Driven by an 11-tooth, left-hand helical steel pinion (module 0.5, 20 degrees, shifted +0.2) at 23.41 mm centres, this gear slows a shuttle's motor 7:1 and passes up to 0.2 N m to a 4.97 mm shaft with a flat 2.0 mm from its axis. Along the shaft it has 10.5 mm between a motor plate and a clip, and the shaft must not rock in it. When power fails, a 3 mm pin with a 70 degree point, pressed by 0.6 N at 14.3 mm from the axis, has to catch the gear within a sixth of a turn. The pin comes through the motor plate: its point stands 8.5 mm from the plate, or 6 mm when drawn back. The pinion's teeth lie 5 to 12 mm from the plate. Dry running; 4,000 a year.

7 x 11 gives 77 teeth, right-hand and shifted by -0.2 to keep the given centres; the outside comes to 41.8 mm. At the pitch circle the load is 0.2 N m / 20.5 mm = 10 N, little for a 4.8 mm face in acetal, which also runs dry on a steel pinion.

The blank is moulded with a plain rim and the teeth are hobbed afterwards, so they run true to the bore in spite of shrinkage. A 2.4 mm web joins hub and rim.

Eight holes of 6 mm at 14.3 mm radius take the pin. One comes round every 45 degrees, and 4.9 mm of web remains between them. The pin's cone bears on a hole's edge and can ride out under shock.

The hub is 10.3 mm long, which leaves 0.2 mm of end play. Its D-shaped bore is 0.06 mm under the shaft's size, a light press that takes the play out of the flat. A chamfer starts it.

The part in CadQuery (millimetres):

```python
"""Reduction gear, drawn from its face at the clip; the hub points up, toward the motor plate."""

import math
import cadquery as cq

PRESSURE_ANGLE = 20
SHAFT_D = 5
SHAFT_PLAY = 0.03
SHAFT_FLAT = 2
GEAR_PRESS, GEAR_LEAD_IN = 0.06, 0.3  # the bore is a light press on the shaft, so that the flat has no play; the chamfer that starts it
GEAR_TEETH = 77
GEAR_MODULE = 0.5
GEAR_HELIX = 20
GEAR_SHIFT = 0.2
GEAR_W = 4.8
GEAR_RIM_D = 36
GEAR_WEB = 2.4
GEAR_HUB_D = 14
GEAR_HUB_L = 10.3
GEAR_HOLES, GEAR_HOLE_D, GEAR_HOLE_R, BRAKE_ANGLE = 8, 6, 14.3, -57
GEAR_BACKLASH = 0.1


def polar(r, degrees):
    return r * math.cos(math.radians(degrees)), r * math.sin(math.radians(degrees))


def turned(points):
    """A body of revolution about z from its half section, (r, z)."""
    return cq.Workplane("XZ").polyline(points).close().revolve(360, (0, 0, 0), (0, 1, 0))


def pitch_radius(teeth, module, helix=0):
    return teeth * module / math.cos(math.radians(helix)) / 2


def tip_radius(teeth, module, helix=0, shift=0):
    return pitch_radius(teeth, module, helix) + module * (1 + shift)


def twist(teeth, module, helix, width):
    return math.degrees(width * math.tan(math.radians(helix)) / pitch_radius(teeth, module, helix))


def toothed(teeth, module, width, backlash, helix, shift=0):
    """An involute gear about z whose first tooth points along +x at its lower face."""
    r, tip = pitch_radius(teeth, module, helix), tip_radius(teeth, module, helix, shift)
    pressure = math.atan(math.tan(math.radians(PRESSURE_ANGLE)) / math.cos(math.radians(helix)))
    base, root = r * math.cos(pressure), tip - 2.25 * module
    half = math.pi / 2 / teeth + (shift * module * math.tan(pressure) - backlash / 2) / r + math.tan(pressure) - pressure
    start = max(base, root)
    flank = []
    for q in (start, 0.6 * start + 0.4 * tip, tip):
        a = math.acos(min(base / q, 1))
        flank.append((q, math.degrees(half - math.tan(a) + a)))
    outline = cq.Workplane("XY").moveTo(*polar(start, -flank[0][1]))
    for k in range(teeth):
        mid, after = 360 * k / teeth, 360 * (k + 1) / teeth
        rising = [polar(q, mid - a) for q, a in flank]
        falling = [polar(q, mid + a) for q, a in flank[::-1]]
        outline = outline.threePointArc(*rising[1:]).lineTo(*falling[0]).threePointArc(*falling[1:])
        if start > root:
            outline = outline.lineTo(*polar(root, mid + flank[0][1])).lineTo(*polar(root, after - flank[0][1]))
        if k < teeth - 1:
            outline = outline.lineTo(*polar(start, after - flank[0][1]))
    return outline.close().twistExtrude(width, twist(teeth, module, helix, width))


def d_bore(length):
    """The bore that takes the shaft and its flat."""
    r = (SHAFT_D - SHAFT_PLAY - GEAR_PRESS) / 2
    flat = SHAFT_FLAT - GEAR_PRESS / 2
    y = math.sqrt(r**2 - flat**2)
    return cq.Workplane("XY").moveTo(flat, y).threePointArc((-r, 0), (flat, -y)).close().extrude(length)


teeth = True

tip, rim, hub = tip_radius(GEAR_TEETH, GEAR_MODULE, GEAR_HELIX, -GEAR_SHIFT), GEAR_RIM_D / 2, GEAR_HUB_D / 2
front, back = (GEAR_W - GEAR_WEB) / 2, (GEAR_W + GEAR_WEB) / 2

if teeth:
    gear = toothed(GEAR_TEETH, GEAR_MODULE, GEAR_W, GEAR_BACKLASH, GEAR_HELIX, -GEAR_SHIFT)
else:
    gear = cq.Workplane("XY").circle(tip).extrude(GEAR_W)

gear = (
    gear.cut(cq.Workplane("XY").circle(rim).extrude(GEAR_W))
    .union(turned([(0, 0), (hub - 0.3, 0), (hub, front), (rim + 0.2, front), (rim + 0.2, back), (hub, back), (hub - 1, back - 1), (4.6, back - 1), (4.4, GEAR_HUB_L), (0, GEAR_HUB_L)]))
    .cut(d_bore(GEAR_HUB_L))
)

bore_mouth = cq.selectors.BoxSelector(
    (-SHAFT_D / 2 - 0.5, -SHAFT_D / 2 - 0.5, GEAR_HUB_L - 0.5),
    (SHAFT_D / 2 + 0.5, SHAFT_D / 2 + 0.5, GEAR_HUB_L + 0.5),
    boundingbox=True,
)
gear = gear.faces(">Z").edges(bore_mouth).chamfer(GEAR_LEAD_IN)

holes = (
    cq.Workplane("XY", origin=(0, 0, front))
    .polarArray(GEAR_HOLE_R, BRAKE_ANGLE, 360, GEAR_HOLES)
    .circle(GEAR_HOLE_D / 2)
    .extrude(GEAR_WEB)
)

result = gear.cut(holes)
```
